- One of two side bars of a robot arm's upper arm, joined by a 3 mm web between them.
- Datum: shoulder axis, x along the bar.
- Shoulder: an M3 screw at x = 0 comes through a fixed support on the inner side and must turn with this bar.
- Elbow: an M3 screw at x = 81 comes through the forearm on the outer side and must hold here.
- Web: tabs on the bar's centre line at x = 10.5 to 19 and 66 to 72. It can hold a trapped M3 nut anywhere from x = 33 to 50, between its two windows.
- The forearm turns 0.1 mm off the outer face; its tail reaches 40 mm back from the elbow. Its long end, 8 mm wide, reaches 85 mm, and the controller keeps it at least 20° off this bar.
- Worst load: 0.18 N m of bending at stall, 30 N along the bar in a jam.
- Classroom use; 2,000 a year.

Both pivot screws have to be fixed in this bar, so both end holes are 2.7 mm, in which an M3 screw forms its thread. The bar is a plain round-ended strip, laser-cut from 3 mm acrylic, 11 mm wide.

The web's slots are 3.2 mm high, 0.2 mm over the tabs. At a slot the section modulus is 59 mm³, so the full 180 N mm gives only 3 MPa.

The one screw into the web's nut needs care, because its head stands on the face that the forearm sweeps. The tail reaches back to x = 41. With the 3.2 mm hole at x = 33, the head ends at about x = 36, and the tail misses it by 5 mm at any angle. The long end, folded to 20° off the bar, still passes it by 9 mm.

The model, in CadQuery:

```python
"""Left upper bar."""

import cadquery as cq

T = 3  # acrylic sheet
PLAY = 0.2  # tab in its slot
CLEAR = 3.2  # an M3 screw passes
PILOT = 2.7  # an M3 screw forms its own thread; wide, as acrylic is brittle
LINK = 81  # shoulder axis to elbow axis
UPPER_W = 11
LEFT_TABS = ((10.5, 19), (66, 72))
LEFT_WEB_SCREW = 33


def slots(body, length, height, *points):
    """Slots for tabs of that size."""
    return body.pushPoints(points).rect(length + PLAY, height + PLAY)


def bar(start, end, width):
    """A round-ended bar along x."""
    return (
        cq.Workplane("XY")
        .pushPoints([((start + end) / 2, 0)])
        .slot2D(end - start + width, width)
    )


upper = (
    bar(0, LINK, UPPER_W)
    .pushPoints([(0, 0), (LINK, 0)])
    .circle(PILOT / 2)
    .pushPoints([(LEFT_WEB_SCREW, 0)])
    .circle(CLEAR / 2)
)
for start, end in LEFT_TABS:
    upper = slots(upper, end - start, T, ((start + end) / 2, 0))
upper = upper.extrude(T)

result = upper
```
